- Needed: 500,000 a year, for a shielded jack whose two hinged covers are pinched shut by hand to drive a wire cap home. This cover also locks the pair; a screwdriver frees it.
- Datum, shut: x, y from the cable axis, z from the jack's face; the cover fills x > 0.
- Lugs on the opposite cover: x -5 to -6.9, y ±6.25, 1.1 wide, z 30.5 to 31.48, hooking faces undercut 10°. Its side walls have a step 0.5 long, out to y ±7.89.
- Cap: x ±8.8, y ±7.12, back at z 26.9 with rounded ends; 100 N, through a stroke of 2 mm.
- Body: seats Ø1.85 at x 7.5, z 15, y ±6.0 to ±7.25; shut stop z 15.8; open stop at x 10.1 for 94°.
- A plastic latch 10 wide passes out through the back wall below z 18.4.
- Film on the back wall: 12.6 × 6 × 0.15.
- Cable: 6 to 8 mm, tied, 50 N.

The lock has to spring, yet the cover must also screen and hinge. Zinc die casting does all three if the prongs are slender.

Each prong is 2.9 wide, 2.1 at its neck, and about 0.6 to 0.8 thick. Its underside at z 31.13 must lift 0.35 over the lug. A slit frees it back to the collar at x 2.6, so it bends over 9.5 mm instead of 6.9, which divides the stress by 1.9. It still works at about zinc's yield. The windows are 1.5 wide at the underside, with faces undercut 10° to match the lugs.

The rear wall is hollowed between two ribs. Their rounded ends ride over the cap's back and cam it down.

Tapered lips cover the seam and line the covers up. The back wall is cut away over 10.8 mm for the latch, which leaves two heels that stand on the open stop. Pivots of Ø1.7 and a toothed half collar are cast on. One slide forms the prongs' backs and windows.

The part in CadQuery (millimetres):

```python
"""Prong wing."""

from math import cos, radians, sin, sqrt, tan
import cadquery as cq

SIDES = (1, -1)
CAST_DRAFT = 1
CAST_SLOPE = tan(radians(CAST_DRAFT))
PLAY, FIT, CORNER_R = 0.1, 0.05, 0.4
CHEEK_Z = 15.8
STOP_X = 10.1  # stops for the open prong wing
PIVOT_X = 7.5
PIVOT_Z = 15
PIVOT_Y = 6.1
PIVOT_D = 1.7
PRONG_OPEN = 94
BACK_X, INSIDE_X, WING_Y, WING_INNER_Y, PRESS_Z = 9.9, 9, 8.25, 7.35, 26.92
LIP_X, LIP_Y, LIP_Z, LIP_LEAD, SEAM = 0.5, 7.85, (16, 29.2), 0.12, 0.04
TONGUE_Z = 13.45
TONGUE = [(SEAM, CHEEK_Z), (2.9, CHEEK_Z), (5.9, TONGUE_Z), (8.5, TONGUE_Z), (BACK_X, 15.2)]
INNER_R, RECESS_Y, RECESS_Z, RECESS_DEEP = 1.2, 6.45, (18.4, 25.6), 0.2
COLLAR_R, COLLAR_OUTER_R, COLLAR_TOP, FLANGE_R, FLANGE_Z, FLANGE_EDGE = 4.7, 5.5, 37.4, 6.6, 36.5, 0.25
TEETH, TOOTH_PITCH, TOOTH_Z, TOOTH_HIGH, TOOTH_R = 7, 0.9, 34.6, 0.25, (0.36, 0.08)
SHOULDER_R = 1.2
LUG_X = 6.9
LUG_Y = 6.25
UNDERCUT = 10
PRONG_BACK_Z, PRONG_Z, PRONG_TOP, PRONG_COLLAR_X = 19.4, 30.6, 31.75, 2.6
PRONG_BEVEL = [(BACK_X, 28.4), (3, PRONG_TOP - 3 * CAST_SLOPE)]
PRONG_TIP, PRONG_W = 8.8, 2.9
WINDOW_X, WINDOW_W, WINDOW_Z, WINDOW_R = (-4, -LUG_X - FIT), 1.45, 30.95, 0.2
CAM = [(5, PRESS_Z), (2.5, 27.1, 2), (1.3, 28.9, 1.5), (SEAM, 29.45)]
PRONG_UNDERSIDE = [(-PRONG_TIP, 31.35), (-7.4, 31.13), (-3, 31.09), (SEAM, 30.97)]
SLIT = [(SEAM, 30.25), (PRONG_COLLAR_X, 30.3, 0.3), (PRONG_COLLAR_X, 30.93, 0.3), PRONG_UNDERSIDE[-1]]
NECK_X, NECK_Y, GUSSET = (-2.6, -0.6), 6.9, [CAM[-1], (-0.6, 29.95), (-0.6, 30.24), SLIT[0]]
EJECTOR_Z, EJECTOR_D = 32.6, 3
HUMP_Y, HUMP_R = 5.8, 1.5  # the collar's root
HEEL_Y = 5.4  # two heels stand on the body's stops when the wing is open
HEEL_Z = PIVOT_Z + (STOP_X - PIVOT_X - (BACK_X - PIVOT_X) * cos(radians(PRONG_OPEN))) / sin(radians(PRONG_OPEN))


def pad(xs, ys, z0, z1, taper=0, radius=0):
    """A rectangle at z0, extruded to z1."""
    base = cq.Sketch().rect(abs(xs[1] - xs[0]), abs(ys[1] - ys[0]))
    if radius:
        base = base.vertices().fillet(radius).reset()
    return cq.Workplane("XY", origin=(sum(xs) / 2, sum(ys) / 2, z0)).placeSketch(base).extrude(z1 - z0, taper=taper)


def outline(points):
    """A face through (u, v) corners; a third number rounds that corner."""
    corners = [p[:2] for p in points]
    face = cq.Sketch().polygon([*corners, corners[0]])
    for u, v, radius in (p for p in points if len(p) > 2):
        face = face.vertices(cq.selectors.NearestToPointSelector((u, v, 0))).fillet(radius).reset()
    return face


def profile(points, y0, y1):
    """An outline in x and z, extruded from y0 to y1."""
    return cq.Workplane("XZ", origin=(0, y1, 0)).placeSketch(outline(points)).extrude(y1 - y0)


def plan(half, z0, z1):
    """An outline in x and y, mirrored about the x axis and extruded from z0 to z1."""
    whole = half + [(x, -y, *r) for x, y, *r in reversed(half)]
    return cq.Workplane("XY", origin=(0, 0, z0)).placeSketch(outline(whole)).extrude(z1 - z0)


def both(size):
    return -size, size


def wing_outside():
    return [(-1, WING_Y + CAST_SLOPE), (BACK_X, WING_Y - BACK_X * CAST_SLOPE, CORNER_R)]


def wing_inside():
    return [(-1, WING_INNER_Y + (PIVOT_X + 1) * CAST_SLOPE), (INSIDE_X, WING_INNER_Y - (INSIDE_X - PIVOT_X) * CAST_SLOPE, CORNER_R)]


def wing_shell(side_view, back_z):
    """Two side walls and a back, with the pivots, hollow up to the face that presses the cap."""
    ceiling = [(INSIDE_X, PRESS_Z, INNER_R), (-1, PRESS_Z + (INSIDE_X + 1) * CAST_SLOPE)]
    room = (
        plan(wing_inside(), back_z, COLLAR_TOP)
        .intersect(profile([(-1, 0), (INSIDE_X, 0), *ceiling], *both(WING_Y)))
        .union(plan([(x, WING_INNER_Y + abs(x - PIVOT_X) * CAST_SLOPE) for x in (-1, PIVOT_X, BACK_X)], 0, back_z))
    )
    shell = (
        profile(side_view, *both(WING_Y))
        .intersect(plan(wing_outside(), 0, COLLAR_TOP))
        .cut(room)
        .cut(pad((INSIDE_X, INSIDE_X + RECESS_DEEP), both(RECESS_Y), *RECESS_Z))
    )
    for s in SIDES:
        pivot = cq.Workplane(cq.Plane((PIVOT_X, s * PIVOT_Y, PIVOT_Z), (1, 0, 0), (0, s, 0)))
        shell = shell.union(pivot.circle(PIVOT_D / 2).extrude(LIP_Y - PIVOT_Y))
    return shell


def collar(edge_x, foot_z):
    """Half of the cable entry, with a flange that keeps a cable tie on and a row of teeth."""
    section = [(COLLAR_R, foot_z), (COLLAR_OUTER_R, foot_z), (COLLAR_OUTER_R, FLANGE_Z), (FLANGE_R, FLANGE_Z + FIT, FLANGE_EDGE),
               (FLANGE_R, COLLAR_TOP - FIT, FLANGE_EDGE), (COLLAR_R + FLANGE_EDGE, COLLAR_TOP), (COLLAR_R, COLLAR_TOP - FLANGE_EDGE)]
    teeth_y = [(k - (TEETH - 1) / 2) * TOOTH_PITCH for k in range(TEETH)]
    teeth = [
        cq.Solid.makeCone(
            *TOOTH_R,
            2 * TOOTH_HIGH,
            cq.Vector(sqrt(COLLAR_R**2 - y**2) + TOOTH_HIGH, y, TOOTH_Z),
            cq.Vector(-1, 0, 0),
        )
        for y in teeth_y
    ]
    return (
        cq.Workplane("YZ")
        .placeSketch(outline(section))
        .revolve(360, (0, 0, 0), (0, 1, 0))
        .intersect(pad((edge_x, BACK_X), both(BACK_X), 0, 2 * COLLAR_TOP))
        .union(cq.Workplane(obj=cq.Compound.makeCompound(teeth)))
    )


gap_y, edge_y, tip_r = LUG_Y - PRONG_W / 2, LUG_Y + PRONG_W / 2, PRONG_W / 2 - FIT
top_view = [(SEAM, gap_y), (SEAM, NECK_Y), (NECK_X[1], NECK_Y), (NECK_X[0], edge_y), (-PRONG_TIP, edge_y, tip_r), (-PRONG_TIP, gap_y, tip_r)]
prong = (
    profile([(SEAM, PRONG_TOP), (-PRONG_TIP, PRONG_TOP), *PRONG_UNDERSIDE], gap_y, edge_y)
    .intersect(cq.Workplane("XY").placeSketch(outline(top_view)).extrude(COLLAR_TOP))
    .cut(pad(WINDOW_X, [LUG_Y + y for y in both(WINDOW_W / 2)], WINDOW_Z, PRONG_TOP, -UNDERCUT, WINDOW_R))
    .union(profile(GUSSET, gap_y, WING_INNER_Y))
)
hump = profile(
    [*PRONG_BEVEL[::-1], (BACK_X, PRONG_TOP - BACK_X * CAST_SLOPE, SHOULDER_R)], *both(HUMP_Y)
).intersect(plan([(0, HUMP_Y), (BACK_X, HUMP_Y - BACK_X * CAST_SLOPE, HUMP_R)], 0, PRONG_TOP))
hollow = profile(
    [(0, RECESS_Z[1]), (INSIDE_X, RECESS_Z[1]), (INSIDE_X, PRONG_Z - INSIDE_X * CAST_SLOPE, SHOULDER_R / 2), (0, PRONG_Z)], *both(gap_y)
).intersect(plan([(0, gap_y), (BACK_X, gap_y - BACK_X * CAST_SLOPE)], 0, PRONG_TOP))
cams = profile([*CAM, (SEAM, PRESS_Z)], *both(WING_Y)).union(profile(SLIT, *both(WING_Y)))
for s in SIDES:
    cams = cams.union(pad((0, PRONG_COLLAR_X), (s * NECK_Y, s * WING_Y), PRONG_Z, PRONG_TOP))
cams = cams.intersect(plan(wing_inside(), 0, PRONG_TOP))
# they overlap the seam, and their taper lines the wings up
lips = plan([(SEAM - LIP_X, LIP_Y - SEAM - LIP_LEAD), (SEAM, LIP_Y - SEAM)], *LIP_Z).cut(
    pad(both(LIP_X), both(WING_INNER_Y + PIVOT_X * CAST_SLOPE), *LIP_Z)
)
bore = cq.Workplane(cq.Plane((0, 0, 0), (-1, 0, 0), (0, 0, 1))).circle(COLLAR_R).extrude(COLLAR_TOP)
wing = (
    wing_shell([*TONGUE, *PRONG_BEVEL, (SEAM, PRONG_TOP)], HEEL_Z)
    .cut(pad((PIVOT_X, BACK_X), both(HEEL_Y), HEEL_Z, PRONG_BACK_Z))  # room for the panel latch
    .union(hump)
    .cut(hollow)  # leaves a rib along each side wall
    .cut(cams)  # rounds the ribs into cams that drive the cap, and frees the prongs
    .cut(bore)
    .union(collar(PRONG_COLLAR_X, PRONG_TOP - FLANGE_EDGE))
    # flat for an ejector pin
    .cut(cq.Workplane("YZ", origin=(0, 0, EJECTOR_Z)).circle(EJECTOR_D / 2).extrude(COLLAR_R + PLAY))
    .union(prong.add(prong.mirror("XZ")).add(lips))
)

result = wing
```
